A loose flat lid, 160 × 153 mm, covers a 140 × 133 mm opening with 16 mm corner radii in the deck of a hot liquid bath. We need the piece under the lid that keeps it centred, so that it can't slide and uncover the liquid; it is joined to the lid's underside, and the M4 screw of the lid's knob passes through its centre. Users lift the lid forward at 22° from vertical, because a control panel overhangs its rear edge, and the piece must not catch on the way out; it meets vapour of water, glycol and silicone oil up to 200 °C, and 2,000 a year are needed.

The lid only has to be located, not carried, so 0.46 mm 304 stainless is enough and adds little to the weight lifted. It is laser-cut and folded into a shallow tray, with a flat floor to spot-weld against the lid.

The tray is 136 × 129 mm, which leaves 2 mm to the opening all round. The lid overlaps the deck by 10 mm when centred, so even pushed hard to one side it still covers 8 mm.

The rims reach 4 mm down. Lifted at 22°, the lid moves forward 4 × tan 22° = 1.6 mm before they are clear, less than the 2 mm gap of a centred lid. A 6 mm rim would need 2.4 mm and rub even from there.

A loose lid may lie up to 2 mm forward, though, and from more than 0.4 mm forward the 4 mm front rim also meets the opening's edge before it is clear. It rubs there but doesn't jam: the forward pull is tan 22° = 0.4 of the upward pull, so even dry steel with a friction of 0.8 holds back only 0.8 × 0.4 = 0.32 of the upward pull. The upright rim slides up the edge until it is clear, at most 4 mm, and the panel is 34 mm above the lid.

Each rim stops 16 mm short of the tray's corners. That keeps it clear of the opening's rounded corners and leaves no corner to weld. A 4.5 mm hole passes the knob's screw.

The part in CadQuery (millimetres):

```python
"""Lid pan."""

import cadquery as cq

PAN_T = 0.46
OPENING_W = 140
OPENING_L = 133
OPENING_R = 16


def channel(w, length, h, t):
    """A floor on z = 0 with two walls that run along y."""
    outer = (
        cq.Workplane("XY")
        .box(w, length, h, centered=(True, True, False))
        .edges("|Y and <Z")
        .fillet(2 * t)
    )
    inner = (
        cq.Workplane("XY", origin=(0, 0, t))
        .box(w - 2 * t, length, h, centered=(True, True, False))
        .edges("|Y and <Z")
        .fillet(t)
    )
    return outer.cut(inner)


def tray(w, length, h, t, corner):
    """A floor on z = 0 with four walls, which end at corner from each corner."""
    sides = channel(w, length - 2 * corner, h, t)
    ends = channel(length, w - 2 * corner, h, t).rotate((0, 0, 0), (0, 0, 1), 90)
    return sides.union(ends)


pan = tray(OPENING_W - 4, OPENING_L - 4, 4, PAN_T, OPENING_R).rotate((0, 0, 0), (1, 0, 0), 180)
pan = pan.cut(cq.Workplane("XY").circle(2.25).extrude(2 * PAN_T, both=True))

result = pan
```
